The last segment of a robot finger, for a desktop teaching hand, closes 90° from straight and holds 50 g near its end. Its hinge, the datum, is an M3 screw fixed in a fork whose ears have a radius of 4 mm, 12 mm apart inside and 20 mm outside; the tip should reach 50 to 65 mm beyond it. A push link drives it through a brass ball, 4.75 mm in diameter, 5 mm long and bored 3 mm, which has to be held with its bore parallel to the hinge, 13 mm toward the finger's back, 4 mm toward the wrist and 2.7 mm toward the thumb, against up to 31 N. Two hundred are needed a year, for indoor use.

Hinge, ball mount and finger pad can all be one print, which leaves the learner nothing to glue. The tip is PLA, with three perimeters and 15% fill, as the shell does most of the work and a light tip saves servo torque.

- **Body:** a smooth loft, 57 mm from hinge to end, cut flat at 20 mm wide. One flat side is the printing face, so the layers run along the finger.
- **Hinge:** a barrel 8 mm in diameter and 11.4 mm wide leaves 0.3 mm at each ear. Its bore stands upright in the print and is reamed to 3.1 mm, to turn on the fixed screw.
- **Ball mount:** two lugs, 4 and 3.4 mm thick, have small bosses that leave exactly the ball's 5 mm. An M3 screw slips through the near lug and threads into the far one, so tightening it clamps the ball and not the link.
- **Clearance:** the palm side is cut to a facet by the hinge, and the body is cleared to 4.4 mm radius round the fork's ears.

The model, in CadQuery:

```python
"""Fingertip."""

import math
import cadquery as cq

M3 = 3
M3_SINK = 6.4
M3_PILOT = 2.5
M3_BORE = 3.1
PROUD = 0.8
LEAD_IN = 0.5
FINGER_W = 20
BARREL_R = 4
BARREL_W = 11.4
SWING_R = 4.4
EDGE = 0.4
LUG_Y, LUG_Z, LUG_R, LUG_IN, LUG_GAP = 13, -4, 3.6, -5, (-1, 6.6)
EYE_X = 2.7
EYE_BOSS_R = 2.9
EYE_BALL_L = 5
TIP_ROWS = [
    (2, -4, 17.6, 10.7, 3.2), (12, -4.6, 16.4, 10.6, 2.8), (22, -4.8, 15.2, 10.5, 2.4), (28, -6.4, 14.5, 10.4, 2.3), (33, -8, 13, 10.4, 2.2), (39, -9.2, 9.8, 10.4, 2.2),
    (45, -9.3, 6.4, 10.2, 2.2), (50, -8.3, 3.5, 9.1, 2.2), (54, -6.5, 0.9, 6.7, 2.1), (56.2, -4.7, -0.9, 3.8, 2), (57, -3.3, -2.2, 1.1, 2),
]
TIP_FACET = [(-15, -5), (-2, -5), (-2, 4.4), (1, 12), (-15, 15)]


def cross_rod(r, x0, x1):
    return cq.Workplane("YZ", origin=(x0, 0, 0)).circle(r).extrude(x1 - x0)


def turned(side, y=0, z=0):
    """A solid of revolution about a line along x, from its half section, given as (x, radius)."""
    return cq.Workplane("XY", origin=(0, y, z)).polyline(side).close().revolve(360, (0, 0, 0), (1, 0, 0))


def bore(d, length, lead_in=EDGE):
    """A through hole along x, about the origin, with both mouths chamfered."""
    r, end = d / 2, length / 2
    return turned([(-end, 0), (-end, r + lead_in), (lead_in - end, r), (end - lead_in, r), (end, r + lead_in), (end, 0)])


def oval(y, z, half_x, half_y, full):
    """A closed section, fuller than an ellipse."""
    points = []
    for k in range(24):
        c, s = math.cos(k * math.pi / 12), math.sin(k * math.pi / 12)
        r = (abs(c) ** full + abs(s) ** full) ** (-1 / full)
        points.append(cq.Vector(half_x * r * c, y + half_y * r * s, z))
    return cq.Wire.assembleEdges([cq.Edge.makeSpline(points, periodic=True, parameters=list(range(25)))])


def pivot_way(far):
    """The way of a cross screw along -x: a countersink and a free hole in the near ear, a pilot hole in the far one, with a lead-in on its inner face."""
    head, rim = FINGER_W / 2 + PROUD, M3_SINK / 2
    pilot, free = M3_PILOT / 2, M3_BORE / 2
    side = [
        (LUG_IN - 1, 0), (LUG_IN - 1, pilot), (far - 0.25, pilot), (far, M3 / 2), (EYE_X, M3 / 2),
        (EYE_X, free), (head - rim + free, free), (head, rim), (head, 0),
    ]
    return turned(side, LUG_Y, LUG_Z)


def lugs(root):
    """The two ears that hold a link's ball: the screw slips through the near one, and draws both onto the ball. Root is where they leave their piece, in side view."""
    faces = [EYE_X + side * EYE_BALL_L / 2 for side in (-1, 1)]
    outline = [(LUG_Y + LUG_R, LUG_Z), *root, (LUG_Y - LUG_R, LUG_Z)]
    ears = cq.Workplane("YZ")
    for x0, x1 in ((LUG_IN, LUG_GAP[0]), (LUG_GAP[1], FINGER_W / 2)):
        ear = (
            cq.Workplane("YZ", origin=(x0, 0, 0))
            .polyline(outline).close().extrude(x1 - x0)
            .moveTo(LUG_Y, LUG_Z).circle(LUG_R).extrude(x1 - x0)
        )
        ears = ears.add(ear)
    ears = ears.combine()
    for x, face, inward in zip(LUG_GAP, faces, (1, -1)):
        boss = cq.Solid.makeCone(EYE_BOSS_R + LEAD_IN, EYE_BOSS_R, abs(face - x), cq.Vector(x, LUG_Y, LUG_Z), cq.Vector(inward, 0, 0))
        ears = ears.union(cq.Workplane(obj=boss))
    return ears.cut(pivot_way(faces[0]))


def barrel():
    """A hinge's inner knuckle, with lead-ins at its ends."""
    end = BARREL_W / 2
    return turned([(-end, 0), (-end, BARREL_R - EDGE), (EDGE - end, BARREL_R), (end - EDGE, BARREL_R), (end, BARREL_R - EDGE), (end, 0)])


def even(rows, count=18):
    """Sections at even steps along a smooth line through the given ones."""
    side = cq.Edge.makeSpline([cq.Vector(z, (back - front) / 2, half) for z, front, back, half, _ in rows])
    middle = cq.Edge.makeSpline([cq.Vector(z, (back + front) / 2, full) for z, front, back, _, full in rows], parameters=[row[0] for row in rows])
    for k in range(count):
        z, deep, half = side.positionAt(k / (count - 1)).toTuple()
        _, y, full = middle.positionAt(z, mode="parameter").toTuple()
        yield z, y, half, deep, full


tip = cq.Solid.makeLoft([oval(y, z, half, deep, full) for z, y, half, deep, full in even(TIP_ROWS)])

finger = (
    cq.Workplane(obj=tip)
    .intersect(cq.Workplane("XY", origin=(0, -20, 0)).box(FINGER_W, 45, 80, centered=(True, False, False)))
    .cut(cq.Workplane("YZ").polyline(TIP_FACET).close().extrude(FINGER_W, both=True))
    .faces("<Z").edges(">Y").chamfer(0.7)
)

# the barrel's neck
neck = (
    cq.Workplane("YZ", origin=(-BARREL_W / 2, 0, 0))
    .polyline([(-2, 0), (3.4, 0), (6, 3), (-2, 3)]).close()
    .extrude(BARREL_W)
)
finger = finger.union(neck)

# what a fork's two ears sweep beside the barrel
finger = finger.cut(cross_rod(SWING_R, BARREL_W / 2, 15)).cut(cross_rod(SWING_R, -15, -BARREL_W / 2))

finger = finger.union(barrel()).union(lugs([(13.5, 3), (10, 9), (6, 7), (7.5, 1)]))
finger = finger.cut(bore(M3_BORE, BARREL_W))

result = finger
```
